Two guide plates stand on either side of a robot's vertical ram. Their edges, each 22 mm thick and centred 176 mm from the ram's axis, need tying together at two heights, so that the lower ends don't sway separately.

Each tie gets two M10 threads in each edge, 120 mm apart. Call the lower pair's height zero. The upper tie must also hold a safety lock pin with an M24 x 2 body, 50 mm to one side of the ram's axis and 86 mm above that datum. It enters holes in the ram's face, 18 mm behind the guides' edges, and may have to carry ram and load, 7.4 kN, straight down. There are 30 mm of free height below the datum.

I'd like one piece for both heights. That makes four a robot, 80 a year.

One flat plate can do both jobs if the lower one simply leaves the pin's hole empty. That costs one spare thread and saves a second part.

It is S235, 390 x 220 x 12 mm. The length covers both edges with 8 mm over at each end. The height gives the joint its stiffness: two screws 120 mm apart at each side let the plate resist the guides' leaning as well as hold their spacing. Four 11 mm holes take M10 screws.

The thickness suits the lock pin, whose M24 x 2 thread gets six turns in 12 mm. With 7.4 kN on it the thread's seat sees about 7.4 kN / (24 x 12 mm²) = 26 N/mm². The load also acts 27 mm from the plate's middle, halfway through the ram's 6 mm wall: 0.20 kN m, or 350 N/mm² if the thread took it alone. The body must therefore sit tight against the plate, and this is to be tested.

The lower edge is 20 mm below the first screws, which leaves 10 mm free. The outline is laser-cut; holes and thread are made in a jig, so every plate fits every pair of guides.

The model, in FreeCAD:

```python
"""Back plate. y runs up from its lower edge, 20 mm below the lower screws, whose height the brief calls zero; z = 0 lies on the guides' edges."""

import FreeCAD as App
import Part
from FreeCAD import Vector

Z_UP = 150
Z_DOWN = 650
RIB = 12
PLATE = 20
THICK = 30
CLEAR = {6: 6.6, 8: 9, 10: 11, 12: 13.5, 16: 17.5, 20: 22}  # ISO 273 clearance holes
COLUMN_LENGTH = 2500
COLUMN_Z = 2 * PLATE  # on its base plate and floor plate
CAP_Z = COLUMN_Z + COLUMN_LENGTH
RAIL_35 = dict(w=34, h=29, waist=25, top=55, gap=7.5, block=70, length=112.4, steel=80, holes=50, deep=12, screw=30, thread=15)
RAIL_30 = dict(w=28, h=26, waist=20.5, top=45, gap=6, block=60, length=97.4, steel=70, holes=40, deep=10, screw=25, thread=13)
SMALL_BUFFER = (50, 50, 10, 32)
RUNWAY_TUBE = (150, 300, 8)
RUNWAY_Z = CAP_Z + 2 * PLATE
RUNWAY_TOP = RUNWAY_Z + RUNWAY_TUBE[1]
X_PAD_HEIGHT = 22
X_SEAT = RUNWAY_TOP + X_PAD_HEIGHT
BLOCK_SEAT = 2
TRUCK_Z = X_SEAT + RAIL_35["top"] - BLOCK_SEAT
BEAM_TUBE = (100, 250, 6)
BEAM_Z = TRUCK_Z + THICK
Y_SEAT = BEAM_Z + BEAM_TUBE[1] + PLATE
CARRIAGE_T = 24  # milled on both faces
SPACER = (70, 60, 30)
CARRIAGE_Z = Y_SEAT + RAIL_30["top"] + SPACER[2]
DECK = CARRIAGE_Z + CARRIAGE_T
RAM_TUBE, RAM_LENGTH = (200, 200, 6), 1570
RAM_Z = 2750
RAM_FACE, RAM_TOP = RAM_TUBE[0] / 2, RAM_Z + RAM_LENGTH
LOCK_AT = (50, 3470)
LOCK_THREAD = 24
GUIDE_X = RAM_FACE + PLATE + RAIL_30["top"]
GUIDE_Z = RAM_Z - PLATE + SMALL_BUFFER[1] + Z_UP  # the guides' ends are the ram's stops
GUIDE = (RAM_TOP + PLATE - SMALL_BUFFER[1] - Z_DOWN - GUIDE_Z, 236, 22)
BACK_PLATE, BACK_BOLTS = (390, 220), (20, 140)
BACK_Z = (DECK + 10, GUIDE_Z + 10)  # the second back plate ties the guides' lower ends
LOCK_TAP = [(-LOCK_AT[0], LOCK_AT[1] - BACK_Z[0])]
BACK_HOLES = [(i * (GUIDE_X + GUIDE[2] / 2), z) for i in (-1, 1) for z in BACK_BOLTS]


def drill(shape, points, diameter, depth):
    """Holes that run up from z = 0."""
    return shape.cut([Part.makeCylinder(diameter / 2, depth, Vector(x, y, 0)) for x, y in points])


def slab(width, length, thickness, radius=5, y=0):
    box = Part.makeBox(width, length, thickness, Vector(-width / 2, y - length / 2, 0))
    corners = [e for e in box.Edges if abs(e.CenterOfMass.z - thickness / 2) < 1e-6]
    return box.makeFillet(radius, corners)


piece = slab(*BACK_PLATE, RIB, y=BACK_PLATE[1] / 2)
piece = drill(piece, BACK_HOLES, CLEAR[10], RIB)
piece = drill(piece, LOCK_TAP, LOCK_THREAD, RIB)

result = piece
Part.show(result)
```
